A palm-sized racing quadcopter's 1.2 g camera sits above the flight board; this part holds and shields it in crashes. Millimetres from the centre of the motor square, floor z = 0, nose +y.

- Camera: lens face centred at (0, 24.8, 28.6), looking 40° up. Head 10 across and 6.4 long, then a 7 barrel; holder 8.6 square from 7.6 to 9.8 behind the face. It enters from behind and must stay level.
- Posts at (±18, 0) and (0, -18): tops at z 15, screws 1.2 with 3.6 flanges seating at z 16.2.
- Front post (0, 18): 2.4 across, its screw already tight, with z 15 to 16.2 free under the flange.
- The pilot can tilt the camera further up with a screwdriver.
- A 1.1 antenna cable rises through (0, -3, 21) and needs guiding.
- Keep out of the rotor discs, radius 15.5 at (±23, ±23); stay below z 40.
- 6,000 a year.

The part must grip, absorb hits and change its angle, so I make it from TPU and let it bend instead of adding a hinge. Two plates and a loose steel core, laid in by hand, mould it.

The collar's 9.6 mm bore stretches 4 % over the lens head. A 9.0 mm lip snaps in behind the head, and cheeks 8.5 mm apart pinch the 8.6 mm holder to keep it level. A visor reaches 1.4 mm past the lens; below it the collar is cut back.

A 1.2 mm spine runs to the rear post and two 1.1 mm legs to the side posts, between the rotors. Windows lighten them; a 1.8 mm slot guides the antenna cable. Four spare tail holes at 2.9 mm pitch pull the camera back.

The front screw is already tight, so the chin ends in a fork. Its 1.8 mm throat snaps round the 2.4 mm post, under the flange.

CAD program (CadQuery, mm):

```python
"""Canopy."""

import math
import cadquery as cq

POST_R = 18  # whoop board pattern: a 25.5 square turned 45 degrees
POST_D = 2.5
POST_TOP = 15
SKIN, FOOT_R = 1.2, 2.3  # the canopy's thickness and its feet
FOOT_TOP = POST_TOP + SKIN
POST_TOPS = {0: POST_TOP, 90: FOOT_TOP, 180: POST_TOP, 270: POST_TOP}  # the front screw seats on a taller post, and the canopy's chin slides under its flange
BOARD_SCREW = dict(d=1.2, length=4, head_d=2.4, head_h=0.7, flange_d=3.6)
LENS_AT, CAMERA_TILT = (0, 24.8, 28.6), 40
LENS_D = 10
LENS_LENGTH = 6.4
HOLDER_W = 8.6
COLLAR_D, COLLAR_FRONT, COLLAR_BACK = 11.6, 3.8, 7.6
COLLAR_BORE = 9.6  # stretched 4 % over the lens
CATCH_BORE, CATCH_LAND = 9, 0.6  # a lip that snaps in between lens head and holder, and takes a hit on the lens
CHEEK_GAP, CHEEK_END, CHEEK_LEAD = HOLDER_W - 0.1, 8.9, 0.4  # cheeks on the holder's upper and lower flat keep the horizon level
VISOR = [(-COLLAR_FRONT, 1.4), (-1.6, 3.9), (1.4, 5.1)]  # (ahead of the lens, above its axis)
SPINE_LINE = [(17.2, 27.4), (15.6, 29), (12.9, 30.5), (9.6, 31.2), (6.2, 30.8), (3.3, 28.8), (0.7, 25.3), (-2.3, 21), (-5.6, 17.9), (-11, FOOT_TOP)]
SPINE_HALF = [(3.9, 19), (3.9, 13.5), (3.4, 9), (2.9, 4), (2.1, -1.5), (1.95, -6)]  # (half width, y)
SPINE_HOLES = [(1.7, 13.3, 2.4, 2.8, 0.9), (0, 8.7, 4.4, 4.9, 2.1), (0, 4.2, 1.8, 2, 0.8), (0, -1, 1.8, 9, 0.8)]  # (x, y, width, length, corner)
TILT_HOLES, TILT_PITCH, FOOT_HOLE_D = 5, 2.9, 1.4
LEG = [((5.2, 20.7, 24.2), (2.6, 18.5, 26.3)), ((6.9, 17.9, 26.8), (3.2, 15.9, 28.6)), ((8.1, 15.6, 28.3), (4.3, 13.4, 29.8)), ((9.3, 13.1, 28.8), (5.8, 11.1, 29.4)),
       ((10.6, 10.5, 27.8), (7.1, 8.6, 27.9)), ((11.9, 8.3, 25.1), (8.3, 6.3, 25.1)), ((13, 6.1, 21.2), (9.8, 4.3, 21.2)), ((14.2, 4.3, 18), (12.6, 2.8, 18)),
       ((16, 2.8, 16.5), (14.6, 1.3, 16.5)), ((18.1, 1.2, 16.15), (16.9, -0.5, 16.15))]
LEG_T = 1.1
LEG_HOLES = [(3.05, 1.9, 3.3), (5.25, 2.1, 6.4)]  # (station, width, length)
CHIN_LINE = [(23.4, 23), (23.3, 20.5), (23, 18.3), (22.3, 16.5), (21.1, 15.35), (19.6, POST_TOP)]  # outer face
CHIN_HALF = [(4.4, 23.5), (3.7, 18), (2.4, 14.5)]  # (half width, z)
CHIN_SLOT_W, CHIN_SLOT_TOP, CHIN_SLOT_BACK = 1.4, 18.8, 21
FORK_THROAT, FORK_MOUTH = 1.8, 3.4  # the chin's foot is a fork that snaps onto the front post


def polar(r, angle):
    return r * math.cos(math.radians(angle)), r * math.sin(math.radians(angle))


def level(z):
    return cq.Workplane("XY", origin=(0, 0, z))


def camera_plane(depth=0):
    """Across the optical axis: z looks out of the lens, y is up in the image."""
    ahead = cq.Vector(0, *polar(1, CAMERA_TILT))
    return cq.Plane(cq.Vector(*LENS_AT) - ahead * depth, cq.Vector(-1, 0, 0), ahead)


def strap(line, turn, tail):
    """Side view of a strap: a curve, its twin one skin inside, and a flat tail to y = tail.

    The inside is on the curve's left (turn = 1) or right (turn = -1).
    """
    points = [cq.Vector(y, z, 0) for y, z in line]
    start, end = (points[1] - points[0]).normalized(), cq.Vector(-1, 0, 0)
    face = cq.Edge.makeSpline(points, tangents=[start, end], scale=False)
    turned = lambda t: cq.Vector(0, 0, turn).cross(face.tangentAt(t))
    back = [face.positionAt(k / 16) + turned(k / 16) * SKIN for k in range(17)]
    return (
        cq.Workplane("YZ")
        .spline(points, tangents=[start, end], scale=False)
        .lineTo(tail, points[-1].y)
        .lineTo(tail, back[-1].y)
        .lineTo(back[-1].x, back[-1].y)
        .spline(back[::-1], tangents=[end * -1, start * -1], scale=False)
        .close()
    )


def on_spine(y, depth=0):
    """The plane that touches the spine's back at y, or lies at a depth below it; its y runs along the spine."""
    line = cq.Edge.makeSpline([cq.Vector(0, *p) for p in SPINE_LINE])
    t = min((k / 400 for k in range(401)), key=lambda t: abs(line.positionAt(t).y - y))
    normal = line.tangentAt(t).cross(cq.Vector(1, 0, 0)).normalized()
    return cq.Plane(line.positionAt(t) - normal * depth, cq.Vector(1, 0, 0), normal)


def on_leg(station, depth=0):
    """The plane that touches the right leg at a station, or lies at a depth below it; its x runs across the leg."""
    def edges(s):
        s = min(max(s, 0), len(LEG) - 1)
        k = min(int(s), len(LEG) - 2)
        return [cq.Vector(*a) + (cq.Vector(*b) - cq.Vector(*a)) * (s - k) for a, b in zip(LEG[k], LEG[k + 1])]
    middle = lambda s: (edges(s)[0] + edges(s)[1]) * 0.5
    along = middle(station + 0.7) - middle(station - 0.7)
    normal = along.cross(edges(station)[0] - edges(station)[1]).normalized()
    return cq.Plane(middle(station) - normal * depth, normal.cross(along), normal)


def leg_drop(station):
    """From the leg's upper face straight down to its lower one."""
    return cq.Vector(0, 0, -LEG_T / on_leg(station).zDir.z)


def pierce(plane, window):
    """The room of a window that is drawn halfway through a strap: square to the strap, and opened along the mould's pull."""
    face = window.reset().faces().val().moved(cq.Location(plane))
    square, pull = [
        cq.Workplane(obj=cq.Solid.extrudeLinear(face.translate(way * -1), way * 2))
        for way in (plane.zDir * (2 * SKIN), cq.Vector(0, 0, 3 * SKIN))
    ]
    return square.union(pull)


def canopy_leg():
    sections = []
    for k, (outer, inner) in enumerate(LEG):
        outer, inner, drop = cq.Vector(*outer), cq.Vector(*inner), leg_drop(k)
        sections.append(cq.Wire.makePolygon([outer, inner, inner + drop, outer + drop], close=True))
    leg = cq.Workplane(obj=cq.Solid.makeLoft(sections))
    for station, width, length in LEG_HOLES:
        window = cq.Sketch().slot(length - width, width, 90)
        leg = leg.cut(pierce(on_leg(station, LEG_T / 2), window))
    return leg


def canopy_spine():
    end = SPINE_HALF[-1][0]
    outline = (
        cq.Workplane("XY")
        .spline(SPINE_HALF, tangents=[(0, -1), (0, -1)], scale=False)
        .lineTo(end, -POST_R - 1)
        .lineTo(-end, -POST_R - 1)
        .lineTo(-end, SPINE_HALF[-1][1])
        .spline([(-x, y) for x, y in SPINE_HALF[::-1]], tangents=[(0, 1), (0, 1)], scale=False)
        .close()
        .extrude(40)
    )
    spine = strap(SPINE_LINE, 1, -POST_R).extrude(COLLAR_D / 2, both=True).intersect(outline)
    for x, y, width, length, corner in SPINE_HOLES:
        for side in ((1, -1) if x else (1,)):
            plane = on_spine(y, SKIN / 2)
            plane.origin = plane.toWorldCoords((side * x, 0))
            window = cq.Sketch().rect(width, length).vertices().fillet(corner)
            spine = spine.cut(pierce(plane, window))
    return spine


def canopy_chin():
    outline = cq.Workplane("XZ").polyline([(-x, z) for x, z in CHIN_HALF] + CHIN_HALF[::-1]).close().extrude(-30)
    slot = (
        cq.Workplane("XZ", origin=(0, CHIN_SLOT_BACK, POST_TOP))
        .slot2D(2 * (CHIN_SLOT_TOP - POST_TOP), CHIN_SLOT_W, 90)
        .extrude(-5)
    )
    room = level(POST_TOP - 1).center(0, POST_R).rect(COLLAR_D, 2 * FOOT_R).extrude(SKIN + 2)
    jaw = [(FORK_THROAT / 2, 0), (FORK_THROAT / 2, -POST_D / 2), (FORK_MOUTH / 2, -FOOT_R)]
    post = level(POST_TOP).center(0, POST_R)
    mouth = post.polyline([(-x, y) for x, y in jaw] + jaw[::-1]).close().extrude(SKIN)
    fork = (
        cq.Workplane("XY", origin=(0, POST_R, POST_TOP))
        .moveTo(FOOT_R, 0)
        .lineTo(FOOT_R, FOOT_R + 0.5)
        .lineTo(-FOOT_R, FOOT_R + 0.5)
        .lineTo(-FOOT_R, 0)
        .threePointArc((0, -FOOT_R), (FOOT_R, 0))
        .close()
        .moveTo(0, 0)
        .circle(POST_D / 2)
        .extrude(SKIN)
        .cut(mouth)
    )
    return (
        strap(CHIN_LINE, -1, POST_R)
        .extrude(COLLAR_D / 2, both=True)
        .intersect(outline)
        .cut(slot)
        .cut(room)
        .union(fork)
    )


def make_canopy():
    lens = camera_plane()
    side_view = cq.Plane(lens.origin, lens.zDir, cq.Vector(1, 0, 0))
    feet = [polar(POST_R, way) for way, top in POST_TOPS.items() if top == POST_TOP]
    canopy = cq.Workplane(camera_plane(COLLAR_BACK)).circle(COLLAR_D / 2).extrude(COLLAR_BACK + VISOR[-1][0])
    # the collar is cut back below the visor, out of the lens's view
    view = (
        cq.Workplane(side_view)
        .spline(VISOR)
        .lineTo(COLLAR_D, VISOR[-1][1])
        .lineTo(COLLAR_D, -COLLAR_D)
        .lineTo(-COLLAR_FRONT, -COLLAR_D)
        .close()
        .extrude(COLLAR_D, both=True)
    )
    gap = cq.Workplane(camera_plane(CHEEK_END)).rect(2 * COLLAR_D, CHEEK_GAP).extrude(CHEEK_END - COLLAR_BACK)
    cheeks = cq.Workplane(camera_plane(CHEEK_END)).circle(COLLAR_D / 2).extrude(CHEEK_END - COLLAR_BACK).cut(gap)
    leg = canopy_leg()
    canopy = (
        canopy.cut(view)
        .union(cheeks)
        .union(canopy_spine())
        .union(canopy_chin())
        .union(leg)
        .union(leg.mirror("YZ"))
    )
    # the bore, with the catch's square face toward the lens head and its lead-in behind
    bore = (
        cq.Workplane(side_view)
        .polyline([(-CHEEK_END, 0), (-CHEEK_END, COLLAR_BORE / 2), (-COLLAR_BACK, COLLAR_BORE / 2), (-LENS_LENGTH - CATCH_LAND, CATCH_BORE / 2),
                   (-LENS_LENGTH, CATCH_BORE / 2), (-LENS_LENGTH, COLLAR_BORE / 2), (COLLAR_D, COLLAR_BORE / 2), (COLLAR_D, 0)])
        .close()
        .revolve(360, (0, 0), (1, 0))
    )
    flank = [(-COLLAR_BACK, CHEEK_GAP / 2), (CHEEK_LEAD - CHEEK_END, CHEEK_GAP / 2), (-CHEEK_END, CHEEK_GAP / 2 + CHEEK_LEAD)]
    holder = (
        cq.Workplane(side_view)
        .polyline(flank + [(x, -y) for x, y in flank[::-1]])
        .close()
        .extrude(LENS_D / 2, both=True)
    )
    canopy = canopy.cut(bore).cut(holder)
    canopy = canopy.union(level(POST_TOP).pushPoints(feet).circle(FOOT_R).extrude(SKIN))
    canopy = canopy.cut(level(FOOT_TOP).pushPoints(feet).circle(BOARD_SCREW["flange_d"] / 2 + 0.15).extrude(1))
    # the tail's spare holes pull the camera further back
    spare = [(0, k * TILT_PITCH - POST_R) for k in range(1, TILT_HOLES)]
    return canopy.cut(level(POST_TOP).pushPoints(feet + spare).circle(FOOT_HOLE_D / 2).extrude(4))


result = make_canopy()
```
